Closes the rear end of a drone's fuselage and carries its engine.

Datum: the engine's axis on this piece's rear face; y left, z up; mm.
- Shell: 1.8 thick, about 156 wide outside, from z = -77 to 78, bonded round this piece. It widens forwards.
- Behind: a 3 mm metal firewall, 155 in diameter, held by 2.9 x 9.5 tapping screws at (±22, 60) and (±62, -15).
- Four rubber mounts at (±35, ±35). Their M6 studs are 22 long, pass firewall and frame, and take a washer 1.6 thick and a lock nut up to 8 high.
- Rubber bushes for 12 mm holes at (±14, -58).
- Ignition leads pass a 36 mm hole in the firewall, on the axis.
- Engine and propeller: 5.5 kg, centred about 120 behind; thrust 190 N forwards, torque 20 N m; 3 g in landing.
- 40 a year.

Thrust pushes the engine onto this frame, so the harder case is the engine's weight in landing: 5.5 kg at 3 g and 120 mm makes about 20 N m. Over the 70 mm between the mounts, each upper stud pulls about 140 N, or 1.8 MPa under its washer. Plywood takes that, and it bonds well to the shell all round.

I use 9 mm plywood, cut by laser. With the firewall, washer and nut it uses up to 21.6 mm of the 22 mm stud. A 12 mm plate would leave the nut short of thread.

The mounts pass 6.6 mm holes and the bushes 12 mm ones. The tapping screws get 2.2 mm pilots and bite 6.5 mm deep. The middle hole is 44 mm, so the ignition leads touch only their bush in the firewall. Every hole keeps about 10 mm of wood to the rim.

CAD program (FreeCAD, mm):

```python
"""Tail frame, drawn lying flat: from the engine's axis on its rear face, x runs left, y up and z forward."""

import math
import FreeCAD as App
import Part
from FreeCAD import Vector

FUSELAGE_WALL = 1.8
BOND = 0.18  # glue line between shells, and round what is bonded into them
NOSE_X = 2826
FUSELAGE = [
    (-20, 76, 396, 548, 2.0, 2.0), (300, 105, 381, 586, 2.1, 2.3), (700, 142, 368, 633, 2.2, 2.8), (1100, 171, 362, 676, 2.3, 3.2),
    (1500, 190, 361, 707, 2.3, 3.2), (1900, 198, 363, 723, 2.3, 3.2), (2200, 195, 367, 712, 2.3, 3.2), (2450, 177, 373, 671, 2.2, 3.0),
    (2620, 146, 387, 619, 2.1, 2.7), (2730, 103, 409, 565, 2.1, 2.4), (2795, 55, 441, 517, 2.0, 2.2), (NOSE_X, 0, 478, 478, 2.0, 2.0),
]
WIDEST = 0.46  # of a section's height
SEAM_DRAFT = 1.5  # degrees, where two half shells meet
THRUST_Z = 472  # the engine's axis
MOUNT_PITCH = 70
FIREWALL_SCREWS = ((22, 60), (-22, 60), (62, -15), (-62, -15))
PORT, FIREWALL_PORTS = 12, ((14, -58), (-14, -58))  # throttle and sensor leads, fuel
TAIL_FRAME = 9


def blend(rows, at):
    """The row at `at`, on curves through the rows that never overshoot. Between two rows that lie far apart the curves are straight."""
    steps = [b[0] - a[0] for a, b in zip(rows, rows[1:])]
    k = min(max(sum(r[0] <= at for r in rows) - 1, 0), len(steps) - 1)

    def rate(i, c):
        return (rows[i + 1][c] - rows[i][c]) / steps[i]

    def slope(i, c):
        if i in (0, len(steps)):
            return rate(min(i, len(steps) - 1), c)
        p, q, g, h = rate(i - 1, c), rate(i, c), steps[i - 1], steps[i]
        if max(g / h, h / g) > 8:
            return p if g > h else q
        return 3 * (g + h) / ((2 * h + g) / p + (h + 2 * g) / q) if p * q > 0 else 0

    t, h = (at - rows[k][0]) / steps[k], steps[k]
    return [(1 + 2 * t) * (1 - t) ** 2 * rows[k][c] + t * t * (3 - 2 * t) * rows[k + 1][c] + t * (1 - t) * h * ((1 - t) * slope(k, c) - t * slope(k + 1, c)) for c in range(1, len(rows[0]))]


def spaced(a, b, count):
    return [a + (b - a) * k / count for k in range(count + 1)]


def sunk(surface, s, u, wall):
    """The point (s, u) of a surface, moved in by the wall along its normal."""
    e = 1e-4
    normal = (surface(s, u + e) - surface(s, u - e)).cross(surface(s + e, u) - surface(s - e, u))
    normal.normalize()
    return surface(s, u) - normal * wall


def station(x, ends):
    """x as an angle that runs from one rounded end to the other."""
    return math.acos(1 - 2 * (x - ends[0]) / (ends[1] - ends[0]))


def hull(rows, ends, wall, count, start):
    """The room inside a body along x through rounded sections, from `start` on, closing at the far end."""
    table = [(station(r[0], ends), *r[1:]) for r in rows]

    def surface(s, u):
        half, low, high, above, below = blend(table, s)
        c, n = math.cos(u), math.sin(u)
        power, mid = above if n > 0 else below, low + WIDEST * (high - low)
        r = (abs(c) ** power + abs(n) ** power) ** (-1 / power)
        height = (high - mid if n > 0 else mid - low) - math.tan(math.radians(SEAM_DRAFT)) * half * abs(c) * n ** 8
        return Vector(ends[0] + (ends[1] - ends[0]) * (1 - math.cos(s)) / 2, half * r * c, mid + height * r * n)

    stations = spaced(station(start, ends), math.pi - 0.02, count)
    angles = spaced(-math.pi / 2, math.pi / 2, 18)
    wires = []
    for s in stations:
        left = [sunk(surface, s, u, wall) for u in angles]
        if s in (stations[0], stations[-1]):
            left = [Vector(left[5].x, p.y, p.z) for p in left]
        left[0].y = left[-1].y = 0.0
        right = [Vector(p.x, -p.y, p.z) for p in left[::-1]]
        edges = []
        for half in (left, right):
            curve = Part.BSplineCurve()
            curve.interpolate(Points=half, Parameters=angles)
            edges.append(curve.toShape())
        wires.append(Part.Wire(edges))
    return Part.makeLoft(wires, True, False, False, 8)


def fuselage_room():
    return hull(FUSELAGE, (-NOSE_X, NOSE_X), FUSELAGE_WALL + BOND, 40, start=-15)


ACROSS = App.Placement(Vector(0, 0, 0), App.Rotation(Vector(1, 1, 1), 120))  # stands a plate across x


def frame_outline():
    """Against the shells, at x = 0, where this frame stands."""
    window = Part.makePlane(1000, 1000, Vector(-500, 0, 0)).transformed(ACROSS.toMatrix())
    face = max(window.common(fuselage_room()).Faces, key=lambda f: f.Area)
    return face.transformed(ACROSS.inverse().toMatrix())


def firewall_holes(screw):
    """Isolator studs, ports and screws."""
    m = MOUNT_PITCH / 2
    holes = [(3.3, x, y) for x in (-m, m) for y in (-m, m)]
    holes += [(PORT / 2, x, y) for x, y in FIREWALL_PORTS]
    holes += [(screw / 2, x, y) for x, y in FIREWALL_SCREWS]
    return [Part.makeCylinder(r, TAIL_FRAME + 2, Vector(x, y, -1)) for r, x, y in holes]


outline = frame_outline().translated(Vector(0, -THRUST_Z, 0))
frame = outline.extrude(Vector(0, 0, TAIL_FRAME))
frame = frame.cut([Part.makeCylinder(22, TAIL_FRAME + 2, Vector(0, 0, -1))] + firewall_holes(2.2))

result = frame
Part.show(result)
```
